A mower deck is raised by cranks that turn through about 39 degrees. This one turns on the chassis near the deck's middle and links deck, tie bar and actuator.

From the pivot axis, y rearward and z up:

- Pivot: a round boss, 36 mm outside, is welded through the crank. It stands out 21 mm toward the machine's middle and 9 mm outward.
- Deck pin at (195.5, -42) and tie bar pin at (0, 175): each runs in a bush 23 mm outside and 10 mm long.
- Actuator pin, 12 mm, at (0, 225), in a fork with a slot 10.6 mm wide.

The actuator pushes with 3.2 kN in normal lifting and 8 kN if the deck jams. Across a bank of 55 degrees the deck, about 300 kg, also pushes sideways at its pins. About 65% of it hangs on the rear pair, so one of these cranks can get up to 1.6 kN. Only the left side has an actuator, but one spare part should fit both sides. The machine needs two, so 300 a year. They work outdoors among grass and dust.

Deck, tie bar and actuator load the crank in its own plane or within 14 mm of it, so a flat plate is enough: S355, laser-cut, 10 mm thick. That matches the bushes' length and leaves 0.3 mm on each side in the actuator's fork. Across the steepest bank the deck bends its arm sideways: 1.6 kN makes 240 Nm at 150 mm from the deck pin, where the arm is 57 mm wide. The plate sees about 250 MPa there, which S355 bears.

The outline wraps the holes with radii of 29 mm at the pivot, 23 mm at the deck pin and 22 mm at the top. This leaves 11.5 mm of steel round the deck bush and nearly 11 mm round the boss. A concave arc of 56 mm radius joins the two arms without a sharp inner corner.

The jammed deck decides the upper arm. If it jams at this crank, the tie bar takes no load, and the actuator's 8 kN bends the arm all the way down. Beside the concave arc, 158 mm below the actuator's pin, that makes about 1,260 Nm. The arm is 53 mm wide there and sees about 270 MPa, below the steel's 355. The right crank keeps the unused actuator hole, so both sides take the same plate. Once the boss is welded in, the crank fits one side only, as the boss stands out further inward than outward. The common spare is therefore the bare plate, whose boss is welded in for the side that needs it.

The part in OpenSCAD (millimetres):

```openscad
// Rear crank.

$fn = 180;

crank_t = 10;
lift_arm = 200;
arm_drop = 42;
tie_arm = 175;
push_arm = 225;
bush_d = 23;
boss_d = 36;
actuator_pin_d = 12;
arm_reach = sqrt(pow(lift_arm, 2) - pow(arm_drop, 2));

// Direction from the centre of wheel a to the point where the straight to wheel b leaves it.
function normal(a, b) =
    atan2(b.y - a.y, b.x - a.x) - acos((a[2] - b[2]) / norm([b.x - a.x, b.y - a.y]));

// The angle brought within one full turn, with the sign of that turn.
function wrap_angle(angle, full) = angle - full * floor(angle / full);

// Arcs and straights anticlockwise round wheels [x, y, radius]; a negative radius lies outside the loop.
module wrap(wheels) {
    n = len(wheels);
    normals = [for (k = [0 : n - 1]) normal(wheels[k], wheels[(k + 1) % n])];
    polygon([
        for (k = [0 : n - 1])
            let (
                w = wheels[k],
                start = normals[(k + n - 1) % n],
                turn = wrap_angle(normals[k] - start, sign(w[2]) * 360),
                steps = max(1, ceil(abs(turn) * $fn / 360))
            )
            for (i = [0 : steps])
                let (a = start + turn * i / steps)
                [w.x + w[2] * cos(a), w.y + w[2] * sin(a)]
    ]);
}

module holes(d, points) {
    for (p = points)
        translate(p) circle(d = d);
}

// The pivot is the origin; the deck hangs on the arm along x, the tie bar on the arm along y.
module rear_crank() {
    linear_extrude(height = crank_t)
        difference() {
            wrap([[0, 0, 29], [arm_reach, -arm_drop, 23], [82, 68, -56], [0, push_arm, 22]]);
            holes(boss_d + 0.3, [[0, 0]]);
            holes(bush_d, [[arm_reach, -arm_drop], [0, tie_arm]]);
            holes(actuator_pin_d, [[0, push_arm]]);
        }
}

rear_crank();
```
